Between a robot's dust bin and its fan duct there is a gap of about 2.5 mm that must not leak, or dust reaches the fan. We need the gasket for it, fixed to the duct.

Measured from the middle of the duct's window: the window is 94 by 28 with corners of 2, and the flat face round it reaches at least 53.1 to each side, 22 up and 28 down. Opposite, the bin's wall has an opening of 100 by 36, filled by a filter frame that lies level with the wall to about 0.2. A slot for a catch of the bin's lid, 10 wide and 2.4 high, lies 1.2 above that opening, its middle 34 to one side.

The fan draws 10 kPa. The owner lifts the bin straight up and drops it back every week or so, and it slides along the gasket. The bin must still seat by its own weight, which is about 1.1 N when empty, with its filter. Once home it has 0.6 of play toward the duct. 50,000 a year.

There are two leaks to stop: round the filter's frame, and between bin and duct. One flat ring covers both if it laps over the frame's edge onto the bin's wall.

Its outside is 106 by 40, so it laps the wall by 3 at the sides and by 2 above and below, and still lies on the duct's flat face. At the catch's slot only 1.2 of wall is left to lap, but the 4 on the frame below it seal there too. Its opening matches the window at 94 by 28, so it takes nothing from the airway.

Soft foam drags less than solid rubber on a bin that only its own weight pushes home. But even soft foam holds the bin up if it is squeezed much: a ring 3.5 thick, squeezed by 1 mm in the 2.5 gap, presses with about 3 kPa, which on 1600 mm² makes 4.8 N, and at a friction of 0.5 it drags with 2.4 N against the bin's 1.1 N. So the ring is 2.5 thick. It only touches the bin, and the fan draws the bin tight through its 0.6 of play: even 1 kPa on 94 by 28 pulls with 2.6 N. If the mouldings leave a gap 0.3 wider, the play closes that too, and 0.3 is left to squeeze the foam. A narrower gap is the weak side: the bin's weight overcomes only about 1.4 kPa on the ring, so the first mouldings must show that the bin still drops home. The outer corners are rounded by 3, so they are less likely to peel as the bin slides past. A flat ring needs no mould, only a steel-rule die.

The model, in FreeCAD:

```python
"""Filter gasket, lying flat: x runs across the window and y up it, from its middle; z = 0 is the side on the duct."""

import FreeCAD as App
import Part
from FreeCAD import Vector

FILTER = (-70, 30, 32, 68)


def pad(w, h, r, thickness):
    box = Part.makeBox(w, h, thickness, Vector(-w / 2, -h / 2, 0))
    corners = [e for e in box.Edges if e.BoundBox.ZLength > thickness / 2]
    return box.makeFillet(r, corners)


x0, x1, z0, z1 = FILTER
thickness = 2.5  # as thick as the gap, so that the bin drops home
outer = pad(x1 - x0 + 6, z1 - z0 + 4, 3, thickness)
window = pad(x1 - x0 - 6, z1 - z0 - 8, 2, thickness)

result = outer.cut(window)
Part.show(result)
```
